A take-out robot's carriage runs sideways along this beam, which a pedestal supports only from 120 to 1502 mm, measured from the beam's left end. On top it carries two guide rails 130 mm apart from 32 to 2352 mm, each on a 5 mm steel seat welded to the beam, belt clamps centred at 31 and 2335 mm with a tensioner behind the second, a switch cam and two switch dogs; on its back are carriage stops centred at 108 and 2320 mm and cable trays from 202 to 2378 mm, a cover closes the right end, and a 35 kg cabinet hangs on an 8 mm plate welded to the left end. The moving 134 kg reaches 2157 mm and twists the beam with 900 N·m, the belt pulls up to 1.34 kN, the hall is dusty and at up to 40 °C, and the maker builds 200 robots a year.

Stiffness decides here, not strength. The load hangs 2157 − 1502 = 655 mm past the pedestal, and 134 × 9.81 × 655 mm is only 0.86 kN·m of bending. The 900 N·m of twist matters more, because a long arm magnifies it. That calls for a closed section.

A 180 × 160 × 8 mm tube in S235 has a torsion constant of about 34 × 10⁶ mm⁴ and twists 0.0002 rad over the overhang. An open channel of the same weight would be far softer.

The 180 mm width takes rails 130 mm apart with room for the belt between them. The 8 mm wall gives an M8 screw a thread one diameter long, so pedestal, stops, trays and clamps all screw straight into the tube without nuts inside. 180 × 160 mm isn't a stock size, so a mill rolls the tube to order; 200 beams a year take 480 m, about 19 t. It is sawn to 2400 mm, the rail seats and the end plate are welded on, and the seats are milled flat. Only then is it drilled and tapped, because the rails' M6 threads run through both seat and wall.

CAD program (build123d, mm):

```python
"""Traverse beam. x = 0 lies 352 mm to the right of its left end, z = 0 is its top face, and y points to its back."""

from functools import cache
from itertools import product as grid
from build123d import *

TRAVERSE = (-30, 1830)
LIMIT_LEAD = 3  # a limit switch trips so far ahead of its stop
FOOT_Z = 536
PEDESTAL_H = 302
PEDESTAL_TOP_T = 8
BEAM_X, BEAM_W, BEAM_H, BEAM_R = (-352, 2048), 180, 160, 12
BEAM_WALL = 8
BEAM_TOP = FOOT_Z + PEDESTAL_H + BEAM_H
SEAT_T = 5
RAIL_PITCH, RAIL_END = 60, 20
TRAVERSE_RAIL_X, TRAVERSE_RAIL_L, TRAVERSE_RAIL_Y = -320, 2320, 65
TRAVERSE_JAW_X = (-321, 1983)
CAP_LAP = 18
TRAY_X = (-150, 938)
TRAY_L = 1088
TRAY_Z = -153
SHEET = 1.5
RAIL_25 = (23, 22, 6, 9)
BLOCK_25 = (48, 36, 84, 35, 35, 6, 9)
BLOCK_20 = (44, 30, 78, 32, 36, 5, 6)
GUIDE_H = BLOCK_20[1]
BELT_BACK = 2.2
JAW_L = 58
JAW_TAIL = 11
JAW_T = 12
JAW_SCREW_X = 20
JAW_SCREW_Y = 19
JAW_CAP_T = 6
JACK_GAP = 4
TENSION = (16, 48, 20.5)  # the same block serves as a switch dog
BELT_TOP = JAW_T + BELT_BACK
ABSORBER_COLLAR = 6
ABSORBER_STROKE = 15
ABSORBER_OUT = ABSORBER_COLLAR + ABSORBER_STROKE
BAR_L = 240
BAR_REACH = BAR_L / 2 + ABSORBER_OUT
TRAVERSE_BAR_XY = (-38, 104)
TRAVERSE_STOP_L = 70
TRAVERSE_STOP_T = 20
ZONE_CAM = (900, 14, 20)
CARRIAGE_T = 16
CARRIAGE_TOP = BEAM_TOP + SEAT_T + BLOCK_25[1] + CARRIAGE_T
CROSS_X = -20
CROSS_W = 100
CROSS_Z = CARRIAGE_TOP + GUIDE_H
CROSS_JAW_Y = (-546, 614)
CROSS_BELT_Z = 31
UP = Rot(0, 0, 0)
DOWN = Rot(180, 0, 0)
BACK = Rot(-90, 0, 0)
CUT = Mode.SUBTRACT
TOP = (Align.CENTER, Align.CENTER, Align.MAX)


def pm(v, about=0):
    return about - v, about + v


def seats(way, x, y, z):
    """Places whose z axis looks along way, at every combination of the given x, y and z."""
    return [Pos(*p) * way for p in grid(*(v if isinstance(v, (tuple, list)) else [v] for v in (x, y, z)))]


def on(frames, places):
    return [f * p for f in (frames if isinstance(frames, list) else [frames]) for p in places]


def into(frame, places):
    return on(frame.inverse(), places)


def deeper(places, depth):
    return [p * Pos(0, 0, -depth) for p in places]


def frame(origin, x_dir, z_dir):
    return Plane(origin, x_dir, z_dir).location


def holes(places, d, depth, grip=0):
    with Locations(*deeper(places, grip)):
        Cylinder(d / 2, depth, align=TOP, mode=CUT)


def end(x):
    """The plane that looks to the right at x; its coordinates are y and z."""
    return Plane.YZ.offset(x)


def rail_holes(length):
    return [RAIL_END + k * RAIL_PITCH for k in range((length - 2 * RAIL_END) // RAIL_PITCH + 1)]


def rail_seats(rail, length):
    return seats(UP, rail_holes(length), 0, rail[1] - rail[3])


BEAM_BOTTOM = BEAM_TOP - BEAM_H
BEAM = Pos(0, 0, BEAM_TOP)
END_CAP = Pos(BEAM_X[1], 0, BEAM_TOP - BEAM_H / 2)
TRAYS = seats(UP, TRAY_X, BEAM_W / 2, BEAM_TOP + TRAY_Z)
TRAVERSE_RAILS = seats(UP, TRAVERSE_RAIL_X, pm(TRAVERSE_RAIL_Y), BEAM_TOP + SEAT_T)
CROSS_SIDE = CROSS_X + CROSS_W / 2
TRAVERSE_JAWS = [frame((x, 0, BEAM_TOP), (way, 0, 0), (0, 0, 1)) for x, way in zip(TRAVERSE_JAW_X, (-1, 1))]
CROSS_JAWS = [frame((CROSS_SIDE, y, CROSS_Z + CROSS_BELT_Z), (0, way, 0), (1, 0, 0)) for y, way in zip(CROSS_JAW_Y, (-1, 1))]
TENSION_BLOCKS = on([TRAVERSE_JAWS[1], CROSS_JAWS[1]], [Pos(JAW_L / 2 + JAW_TAIL + JACK_GAP + TENSION[0] / 2, 0, 0)])


def both_ends(travel, middle, reach):
    """Where two stops or dogs lie on the other member, so that they are met at the ends of a travel."""
    return [middle + v + way * reach for v, way in zip(travel, (-1, 1))]


TRAVERSE_STOPS = seats(UP, both_ends(TRAVERSE, TRAVERSE_BAR_XY[0], BAR_REACH + TRAVERSE_STOP_L / 2), BEAM_W / 2, BEAM_TOP)
ZONE_XY, LIMIT_XY = (20, 31), (70, -31)
ZONE = Pos(ZONE_XY[0] + TRAVERSE[0], ZONE_XY[1], BEAM_TOP)
TRAVERSE_DOGS = seats(Rot(0, 0, 90), both_ends(TRAVERSE, LIMIT_XY[0], TENSION[1] / 2 - LIMIT_LEAD), LIMIT_XY[1], BEAM_TOP)
BEAM_SEATS = seats(DOWN, (-205, 215, 340, 560, 720, 930, 1090, 1125), pm(50), BEAM_BOTTOM - PEDESTAL_TOP_T)
END_CAP_SEATS = [s for way, z in ((UP, 1), (DOWN, -1)) for s in on(END_CAP, seats(way, -CAP_LAP / 2, pm(42), z * (BEAM_H / 2 + SHEET)))]
TRAY_SEATS = seats(BACK, (75, TRAY_L / 2, TRAY_L - 75), SHEET, 45)
TRAVERSE_RAIL_SEATS = on(TRAVERSE_RAILS, rail_seats(RAIL_25, TRAVERSE_RAIL_L))
JAW_SEATS = seats(UP, (-JAW_SCREW_X, 0, JAW_SCREW_X), pm(JAW_SCREW_Y), BELT_TOP + JAW_CAP_T)
JAW_GRIP = BELT_TOP + JAW_CAP_T
TENSION_SEATS = seats(UP, 0, pm(15), 12)
TRAVERSE_STOP_SEATS = seats(BACK, pm(23), TRAVERSE_STOP_T, (-24, -52))
ZONE_SEATS = seats(UP, (30, ZONE_CAM[0] / 2, ZONE_CAM[0] - 30), 0, ZONE_CAM[2])


@cache
def make_traverse_beam():
    with BuildPart() as p:
        with BuildSketch(end(BEAM_X[0])):
            with Locations((0, -BEAM_H / 2)):
                RectangleRounded(BEAM_W, BEAM_H, BEAM_R)
                RectangleRounded(BEAM_W - 2 * BEAM_WALL, BEAM_H - 2 * BEAM_WALL, BEAM_R - BEAM_WALL, mode=CUT)
        extrude(amount=BEAM_X[1] - BEAM_X[0])
        for places, m, grip in ((TRAVERSE_RAIL_SEATS, 6, RAIL_25[1] - RAIL_25[3] + SEAT_T), (BEAM_SEATS, 8, PEDESTAL_TOP_T), (on(TRAVERSE_JAWS, JAW_SEATS), 5, JAW_GRIP),
                                (on([TENSION_BLOCKS[0], *TRAVERSE_DOGS], TENSION_SEATS), 5, 12), (END_CAP_SEATS, 5, SHEET), (on(TRAYS, TRAY_SEATS), 6, SHEET),
                                (on(TRAVERSE_STOPS, TRAVERSE_STOP_SEATS), 8, TRAVERSE_STOP_T), (on(ZONE, ZONE_SEATS), 5, ZONE_CAM[2])):
            holes(into(BEAM, places), m, BEAM_WALL + 1, grip)
    return p.part


result = make_traverse_beam()
```
